Three equal gearboxes turn a toy robot's waist and arms; this is the half of the case that carries the output. Datum: output axis and split plane, in mm. The output hub, 9.4 across, reaches 8 from the split, and its wheel has a 10.8 tip radius. Steel pins, 1.5 by 14, stand at (11.6, 4.5) and (11.5, 14.5), for gears of 8.3 and 7.0 tip radius that reach 3.4 and 1.5 into this half. The motor, 20 by 15 by 25 with flats upright, lies in the split; its axis passes (9.2, 23.2) toward 195°, and its face is 8.6 further on. A worm, 5.9 across and 7.9 long, is centred at (9.2, 23.2). A switch block, 3.5 by 4.5 with its long side toward 29°, is centred at (11.9, −1.2) and reaches 7 from the split. The lid has sockets 4.0 across and 1.2 deep at (−14.2, 3.5) and (17.5, 23.5), for 2 by 6 tapping screws. Outside, a web 8.5 from the split has holes of 12.5 on the axis and 3.9 at (0, −17); it ends at y = 9, or at 4.5 where x is negative, clear of the motor. Output torque peaks at 0.42 N m, and the first pin then takes about 25 N here. 300,000 a year.

The case locates everything, so one ABS moulding gives bearings, pin seats and mounts in a single setting. The greased hub runs in a 9.6 mm bore. The bore continues through a 12.4 mm collar, which centres the gearbox in the web.

A 3.8 mm peg at (0, −17) takes the reaction: 420/17 = 25 N, shared with the other half. An arm 5.4 mm wide ties it to the case.

The tray is 8 mm high with a 1.8 mm floor and 1.2 mm sides, and bulges to 11.3 mm round the motor. Bosses rise to 3.6 and 1.7 mm from the split, 0.2 mm short of the gears, and hold the pins over 3.4 and 5.3 mm. Inside corners are rounded by 0.6 mm, since the pins load thin walls.

A pocket 0.8 mm deep seats the switch, with a 2.6 mm hole for its leads. Two spigots align the lid and receive its screws. Everything draws straight from the split.

The part in build123d (millimetres):

```python
"""Body case base."""

import math
from collections import namedtuple
from functools import cache
from build123d import *

DRAFT = 1
RIB_DRAFT = 0.6
SEAT = 0.1
BELOW, ABOVE = -4, 50  # cuts run out to these heights, past the case
PILOT_D = 1.6
CLEAR_D = 2.2
WELL_D = 4.3
WELL_BOSS_D = 6.7
SPIGOT_D, SPIGOT_H, SCREW_SEAT = 3.8, 1.2, 2.6  # each boss enters the well opposite
PEG_D = 3.8
PEG_H = 2.6
COVE = 0.6
LEAD_IN, SNUG = 0.4, 0.02  # chamfer of what is put together; play round the switch block
MODULE = 0.5
SHIFT = 0.45
MESH_CLOSER = 0.08
PINION, WORM_WHEEL, SPUR, CLUTCH_WHEEL, MOTOR_PINION = 8, 26, 32, 42, 10  # teeth: 546 to 1 from motor to output
WORM_D = 5
WORM_REACH = 8.6
GEAR_PIN_D = 1.5
GEAR_PIN_L = 14
WORM_WHEEL_W = 3
STACK_TOP = 5.6
STACK_LOW = -3.4
CUP_TOP = 2.7
HUB_D = 9.4
HUB_KEY = 6
HUB_PLAY = 0.2
CASE_H, CASE_ROOM, CASE_WALL, CASE_GAP, COLLAR_D, COLLAR_H = 8, 6.2, 1.2, 0.45, 12.4, 2
Motor = namedtuple("Motor", "d flats length boss shaft")
MOTOR_130 = Motor(20, 15, 25, 6, 2)
Gearbox = namedtuple("Gearbox", "motor wheel spur_side worm_angle motor_side screws pegs leads turn")
BODY_BOX = Gearbox(MOTOR_130, (11.5, 14.5), -1, 105, 1, ((-14.2, 3.5), (17.5, 23.5)), ((0, -17),), (15.5, 11), 1)
LEAF_BLOCK = (5.1, 8.6, 7.5, 12)
LEAF_TILT = 8
LEAF_POCKET = 0.8
Moulding = namedtuple("Moulding", "outer hollow tilt seam", defaults=[0, 0])  # the piece is outer less hollow


def tan(angle):
    return math.tan(math.radians(angle))


def polar(radius, angle, centre=(0, 0)):
    return centre[0] + radius * math.cos(math.radians(angle)), centre[1] + radius * math.sin(math.radians(angle))


def bearing(a, b):
    """The angle of the line from a to b."""
    return math.degrees(math.atan2(b[1] - a[1], b[0] - a[0]))


def crossing(a, ra, b, rb, side):
    """The point ra from a and rb from b, left (1) or right (-1) of the line from a to b."""
    d = math.dist(a, b)
    return polar(ra, bearing(a, b) + side * math.degrees(math.acos((ra**2 + d**2 - rb**2) / (2 * ra * d))), a)


def oblong(x0, x1, y0, y1, r=0):
    return [(x0, y0, r), (x1, y0, r), (x1, y1, r), (x0, y1, r)]


def outline(corners, grow=0.0, z=0.0):
    """The closed wire round corners (x, y, radius), grown outward."""
    points = [Vector(c[0], c[1], z) for c in corners]
    pairs = list(zip(points, points[1:] + points[:1]))
    sense = math.copysign(1, sum(a.cross(b).Z for a, b in pairs))
    ways = [(b - a).normalized() for a, b in pairs]
    turns = [math.atan2(ways[k - 1].cross(w).Z, ways[k - 1].dot(w)) * sense for k, w in enumerate(ways)]
    legs = [c[2] * abs(math.tan(t / 2)) for c, t in zip(corners, turns)]
    room = [min(1, 0.9 * (b - a).length / (legs[k] + legs[(k + 1) % len(legs)] + 1e-9)) for k, (a, b) in enumerate(pairs)]
    ends = []
    for k, point in enumerate(points):
        before, after, half = ways[k - 1], ways[k], turns[k] / 2
        out = (before + after).cross(Vector(0, 0, sense)).normalized()
        point += out * (grow / math.cos(half))
        if not corners[k][2] or abs(half) < 1e-3:
            ends.append([point])
            continue
        r = max(corners[k][2] * min(room[k - 1], room[k]) + math.copysign(1, half) * grow, 0.2)
        leg = r * abs(math.tan(half))
        ends.append([point - before * leg, point - out * math.copysign(r / math.cos(half) - r, half), point + after * leg])
    edges = []
    for here, following in zip(ends, ends[1:] + ends[:1]):
        edges += [Edge.make_three_point_arc(*here)] if len(here) == 3 else []
        edges.append(Edge.make_line(here[-1], following[0]))
    return Wire(edges)


def slab(corners, z0=BELOW, z1=ABOVE, draft=DRAFT, grow=0.0, true_at=None):
    """The outline raised from z0 to z1. It narrows upward by the draft, and has its sizes at the height true_at (z0 if left out)."""
    if not draft:
        return Solid.extrude(Face(outline(corners, grow, z0)), (0, 0, z1 - z0))
    true_at = z0 if true_at is None else true_at
    low, high = (outline(corners, grow - (z - true_at) * tan(draft), z) for z in (z0, z1))
    if any(r for _, _, r in corners):
        return Solid.make_loft([low, high], ruled=True)
    sides = [Face(Wire.make_polygon([a @ 0, a @ 1, b @ 1, b @ 0])) for a, b in zip(low.edges(), high.edges())]
    return Solid(Shell([Face(low), *sides, Face(high)])).fix()


def pin(at, d, z0, z1, draft=0.0):
    """A round of diameter d at z0 that narrows toward z1 by the draft."""
    plane = Plane((at[0], at[1], z0), z_dir=(0, 0, z1 - z0))
    if not draft:
        return Solid.make_cylinder(d / 2, abs(z1 - z0), plane)
    return Solid.make_cone(d / 2, d / 2 - abs(z1 - z0) * tan(draft), abs(z1 - z0), plane)


def rod(a, b, d):
    """A round between two points; where they have no height, it lies in the seam."""
    way = Vector(b) - Vector(a)
    return Solid.make_cylinder(d / 2, way.length, Plane(Vector(a), x_dir=(0, 0, -1) if not way.Z else None, z_dir=way))


def turned(profile, at=(0, 0)):
    """A solid of revolution about Z from (radius, height) points, closed along the axis."""
    points = [(0, profile[0][1]), *profile, (0, profile[-1][1])]
    face = Face(Wire.make_polygon([(r, 0, z) for r, z in points]))
    return Pos(*at) * Solid.revolve(face, 360, Axis.Z)


def peg(at, d, z0, z1, draft=0.0):
    """A round of diameter d at z0, whose tip at z1 has a lead-in."""
    tip, edge = d / 2 - abs(z1 - z0) * tan(draft), math.copysign(LEAD_IN, z1 - z0)
    return turned([(d / 2, z0), (tip + LEAD_IN * tan(draft), z1 - edge), (tip - LEAD_IN, z1)], at)


def bore(at, d, mouth, floor, lead=LEAD_IN):
    """A hole with a lead-in at its mouth."""
    way = math.copysign(1, floor - mouth)
    return turned([(d / 2 + lead + 0.1, mouth - 0.1 * way), (d / 2, mouth + lead * way), (d / 2, floor)], at)


def strip(a, b, width, r=0):
    """Corners of a bar from a to b."""
    angle = bearing(a, b)
    return [(*polar(width / 2, angle + turn, end), r) for end, turn in ((a, 90), (a, -90), (b, -90), (b, 90))]


def slot(a, b, width):
    """Corners of a round-ended slot whose end centres are a and b."""
    angle = bearing(a, b)
    return strip(polar(-width / 2, angle, a), polar(width / 2, angle, b), width, width / 2)


def coved(solid, radius=COVE, upright=False):
    """The solid, rounded round its top; upright rounds the corners of its sides too."""
    bottom, *_, top = solid.faces().sort_by(Axis.Z)
    return solid.fillet(radius, solid.edges() - bottom.edges() if upright else top.edges())


def wells(places, tilt=0.0):
    return [pin(at, WELL_D, tilt * at[1] + SCREW_SEAT, ABOVE, -RIB_DRAFT) for at in places]


def well_bores(places, tilt=0.0):
    profile = [(SPIGOT_D / 2 + SEAT, BELOW), (SPIGOT_D / 2 + SEAT, SPIGOT_H), (CLEAR_D / 2, SPIGOT_H), (CLEAR_D / 2, SCREW_SEAT + 0.5)]
    return [turned([(r, z + tilt * at[1]) for r, z in profile], at) for at in places]


def spigots(places, tilt=0.0):
    return [peg(at, SPIGOT_D, tilt * at[1] + 1, tilt * at[1] - SPIGOT_H, RIB_DRAFT) for at in places]


def pilot(at, z0, z1):
    return pin(at, PILOT_D + abs(z1 - z0) * tan(RIB_DRAFT), z0, z1, RIB_DRAFT)


@cache
def hollowed(half):
    with BuildPart() as piece:
        add(half.outer)
        add(half.hollow, mode=Mode.SUBTRACT)
    return piece.part


def flipped(part):
    with BuildPart() as piece:
        add(part.mirror(Plane.XY))
    return piece.part


def tip_radius(teeth, shift):
    return MODULE * (teeth / 2 + 1 + shift) - 0.1 * (teeth <= MOTOR_PINION)


def spur_at(box):
    return crossing((0, 0), MODULE * (CLUTCH_WHEEL + PINION) / 2 - MESH_CLOSER, box.wheel, MODULE * (SPUR + PINION) / 2, box.spur_side)


def along_motor(box, distance):
    """The point on the motor's axis that lies so far from the worm's middle, toward the motor."""
    return polar(distance, box.worm_angle + 90 * box.motor_side, polar((WORM_D + MODULE * WORM_WHEEL) / 2, box.worm_angle, box.wheel))


def switch_angle(box):
    """Where the leaf's nose stands; the switch's block lies beside the spur gear's pinion."""
    return bearing((0, 0), spur_at(box)) - 90 + LEAF_TILT


@cache
def case_half(box, side):
    """A limb gearbox's lid (side 1) or base (side -1): a tray round the gears, with a pocket for the motor."""
    motor, spur, on_axis = box.motor, spur_at(box), lambda distance: along_motor(box, distance)
    wheels = [((0, 0), tip_radius(CLUTCH_WHEEL, -SHIFT)), (spur, tip_radius(SPUR, -SHIFT)), (box.wheel, tip_radius(WORM_WHEEL, 0))]
    back = WORM_REACH + motor.length + SEAT
    pocket = strip(on_axis(WORM_REACH - SEAT), on_axis(back), motor.flats + 3 * SEAT)
    worm_room = strip(on_axis(-4.4), on_axis(WORM_REACH - SEAT - CASE_WALL), WORM_D + 2)
    with BuildPart() as outer:
        add([coved(pin(at, 2 * (r + CASE_GAP + CASE_WALL), 0, CASE_H, DRAFT), COVE + CASE_WALL) for at, r in wheels])
        add(slab(strip(on_axis(WORM_REACH - SEAT), on_axis(back), motor.flats + 3 * SEAT), 0, max(motor.d / 2 + SEAT + CASE_WALL, CASE_H), grow=CASE_WALL))
        add(slab(strip(on_axis(-4.4), on_axis(WORM_REACH), WORM_D + 2), 0, CASE_H, grow=CASE_WALL))
        add([pin(at, WELL_BOSS_D, 0, CASE_H, DRAFT) for at in box.screws])
        add([slab(slot(at, polar(5, bearing(at, (0, 0)), at), 5.4), 0, CASE_H) if box == BODY_BOX else pin(at, PEG_D + 0.6, 0, CASE_H, DRAFT) for at in box.pegs])
        add([peg((0, 0), COLLAR_D, CASE_H - 1, CASE_H + COLLAR_H), *(peg(at, PEG_D, CASE_H - 1, CASE_H + PEG_H) for at in box.pegs)])
        add(wells(box.screws) if side > 0 else spigots(box.screws), mode=Mode.SUBTRACT if side > 0 else Mode.ADD)
        add([pin(at, WELL_D, 5.4, ABOVE, -DRAFT) for at in box.screws if side < 0], mode=Mode.SUBTRACT)
    with BuildPart() as hollow:
        add([coved(pin(at, 2 * (r + CASE_GAP), -0.5, CASE_ROOM, DRAFT)) for at, r in wheels])
        add([coved(slab(pocket, -0.5, motor.d / 2 + SEAT, RIB_DRAFT), upright=True), coved(slab(worm_room, -0.5, CASE_ROOM), upright=True)])
        add([coved(slab(slot(at, polar(5, bearing(at, (0, 0)), at), 3), -0.5, CASE_ROOM)) for at in box.pegs if box == BODY_BOX])
        add([rod(on_axis(WORM_REACH - 2), on_axis(WORM_REACH + 1), motor.boss + SEAT), rod(on_axis(back - 1), on_axis(back + 3), motor.boss + 3)])  # nose and lead way
        heights = (STACK_TOP + 0.2, STACK_TOP + 0.2) if side > 0 else (0.2 - STACK_LOW, WORM_WHEEL_W / 2 + 0.2)
        add([pin(at, 3.6, z, CASE_H, -DRAFT) for at, z in zip((spur, box.wheel), heights)], mode=Mode.SUBTRACT)
        if side > 0:  # three lugs keep the output wheel down
            add([pin(polar(5.6, bearing(spur, (0, 0)) + turn), 2, CUP_TOP + 0.2, CASE_H, -DRAFT) for turn in (-100, 0, 100)], mode=Mode.SUBTRACT)
        add([bore(at, GEAR_PIN_D + SEAT / 2, z, GEAR_PIN_L / 2 + 0.05, 0.3) for at, z in zip((spur, box.wheel), heights)])
        add(pin((0, 0), HUB_KEY + 1.4 if side > 0 else HUB_D + HUB_PLAY, CASE_ROOM - 1, 2 * CASE_H, RIB_DRAFT))
        add(well_bores(box.screws) if side > 0 else [pilot(at, -2, 6) for at in box.screws])
        if side < 0:  # a pocket for the home switch, and a hole for its leads
            add([Rot(0, 0, switch_angle(box)) * slab(oblong(*LEAF_BLOCK), CASE_ROOM - 0.5, CASE_ROOM + LEAF_POCKET, 0, SNUG), pin(box.leads, 2.6, CASE_ROOM - 1, 2 * CASE_H)])
    return Moulding(outer.part, hollow.part)


half = case_half(BODY_BOX, -1)
flip = True

result = flipped(hollowed(half)) if flip else hollowed(half)
```
